Inside a camera barrel of 22.2 mm bore, this frame carries two circuit boards and joins the barrel to the pitch motor's rotor. The rotor is 18.8 mm across, with three M1.6 threads evenly spaced on a 13 mm circle, a 1.4 mm peg hole on the same circle midway between two of them, and a lead through its centre. Measured from the rotor's face along the barrel, and up or down from its axis, the two shell halves clamp the frame at 21.6 mm, 7.2 up, and 4.2 mm, 7.2 down. The lens holder is screwed on at 8.9 mm, 7.2 up and down. The sensor board's back lies 3.3 mm behind the axis, and the video board follows 3 mm behind that, joined to it by plugs centred near 12.6 mm; its screws are at 21.6 mm, 6.2 down, and 4.2 mm, 6.2 up. A knock pushes 20 N along the axis. Make 10,000 a year.

The frame is a disc on the rotor with a plate standing out from it, moulded as one piece in PA6-GF30. The mould parts at the plate's front, and one slide forms the disc's rotor side and its rim, which is wider at the axis than at the parting.

The disc is 21.9 mm across and 1.4 mm thick at the plate, thinning slightly by draft. A ring 1 mm high centres the rotor with 0.15 mm of play, a peg sets its angle, and a 7 mm hole passes the lead.

The plate is 1.1 mm thick and 19.2 mm high. The sensor board lies on its front. A window of 12.6 by 8.6 mm lets the plugs join the boards. Two 3 mm bosses hold the video board at its 3 mm distance.

The knock acts 3.85 mm off the plate's middle, so it bends the plate with 77 N mm. Beside the window and the lens holder's two holes, 7.4 mm of width is left: 77 / (7.4 x 1.1² / 6) = 52 MPa if the plate carried it alone. The clamped shells share it.

The part in CadQuery (millimetres):

```python
"""Camera frame. x runs along the barrel's axis toward the rotor, whose face is at x = 5.1; y is up, and z points forward, out of the lens."""

from math import cos, radians, sin, tan
import cadquery as cq

DRUM_R = 12.2  # outside of the barrel
WALL = 1.1
ROOM_R = DRUM_R - WALL
LEAD_IN = 0.3
PILOT_PLAY = 0.15
DRAFT = 0.6
SLOPE = tan(radians(DRAFT))
YOKE_D = 18.8
BELL_Z = (-8, -6.4)
MOTOR_HOLE_D = 1.8
BELL_SCREW_R, BELL_SCREW_ANGLES, BELL_PEG_ANGLE = 6.5, (0, 120, 240), 60
PEG_D = 1.35
PEG_L = 1
BOARD_T = 0.8
FLOOR_T = 1.4
PILOT_RING = (0.9, 1)
WAY_D = 7  # the lead's hole in the disc
PITCH_SEAT_X = 13.1
LENS_X = -3.8
FRAME_Z, FRAME_X, FRAME_H = (-4.4, -3.3), -19.2, 19.2
BULKHEAD_X = PITCH_SEAT_X + BELL_Z[0]
FRAME_WINDOW = (-7.5, 12.6, 8.6)  # centre, width, height
STACK_GAP = 3  # Hirose DF12 board-to-board plugs
VIDEO_Z = FRAME_Z[1] - STACK_GAP - BOARD_T
HOLDER_SCREWS = [(LENS_X, 7.2), (LENS_X, -7.2)]
BOSS_D, PILOT_D, SCREW_HOLE_D = 3, 1.1, 1.6  # for thread-forming screws 1.4
SHELL_SCREWS = [(-16.5, 7.2), (0.9, -7.2)]
VIDEO_SCREWS = [(-16.5, -6.2), (0.9, 6.2)]
PITCH_CUP = cq.Plane(origin=(PITCH_SEAT_X, 0, 0), xDir=(0, 0, -1), normal=(1, 0, 0))


def polar(radius, angle):
    return radius * cos(radians(angle)), radius * sin(radians(angle))


def circle_of(radius, angles):
    return [polar(radius, angle) for angle in angles]


def discs(centres, diameter, z, height):
    return cq.Workplane("XY", origin=(0, 0, z)).pushPoints(centres).circle(diameter / 2).extrude(height)


def bulkhead_face(z):
    """x of the bulkhead's inner face, which has draft to both sides of the frame's plate."""
    return BULKHEAD_X - FLOOR_T + abs(z - FRAME_Z[1]) * SLOPE


top, pilot_r = BELL_Z[0], (YOKE_D + PILOT_PLAY) / 2
bulkhead = (
    cq.Workplane(PITCH_CUP)
    .workplane(offset=top)
    .circle(ROOM_R - PILOT_PLAY)
    .circle(WAY_D / 2)
    .pushPoints(circle_of(BELL_SCREW_R, BELL_SCREW_ANGLES))
    .circle(MOTOR_HOLE_D / 2)
    .extrude(-(FLOOR_T + 0.2))
)
peg = (
    cq.Workplane(PITCH_CUP)
    .workplane(offset=top)
    .pushPoints([polar(BELL_SCREW_R, BELL_PEG_ANGLE)])
    .circle(PEG_D / 2)
    .extrude(PEG_L)
)
room = (
    cq.Workplane("XZ")
    .polyline([(0, -DRUM_R), *[(bulkhead_face(z), z) for z in (-DRUM_R, FRAME_Z[1], DRUM_R)], (0, DRUM_R)])
    .close()
    .extrude(DRUM_R, both=True)
)

ring_r, ring_top = pilot_r + PILOT_RING[0], top + PILOT_RING[1]
ring = (
    cq.Workplane("XY", origin=(PITCH_SEAT_X, 0, 0))
    .polyline([(top, pilot_r), (top, ring_r), (ring_top, ring_r), (ring_top, pilot_r + LEAD_IN), (ring_top - LEAD_IN, pilot_r)])
    .close()
    .revolve(360, (0, 0, 0), (1, 0, 0))
)

plate_end = BULKHEAD_X - 1
plate_t = FRAME_Z[1] - FRAME_Z[0]
window = (
    cq.Workplane("XY", origin=(FRAME_WINDOW[0], 0, FRAME_Z[0]))
    .rect(*FRAME_WINDOW[1:])
    .extrude(plate_t)
    .edges("|Z")
    .fillet(1)
)
plate = (
    cq.Workplane("XY", origin=(0, 0, FRAME_Z[0]))
    .moveTo((FRAME_X + plate_end) / 2, 0)
    .rect(plate_end - FRAME_X, FRAME_H)
    .extrude(plate_t)
    .cut(window)
    .cut(discs(SHELL_SCREWS + HOLDER_SCREWS, SCREW_HOLE_D, FRAME_Z[0], plate_t))
)

result = (
    bulkhead.union(peg)
    .cut(room)
    .union(ring)
    .union(plate)
    .union(discs(VIDEO_SCREWS, BOSS_D, FRAME_Z[0], VIDEO_Z + BOARD_T - FRAME_Z[0]))
    .cut(discs(VIDEO_SCREWS, PILOT_D, FRAME_Z[1], -STACK_GAP))
)
```
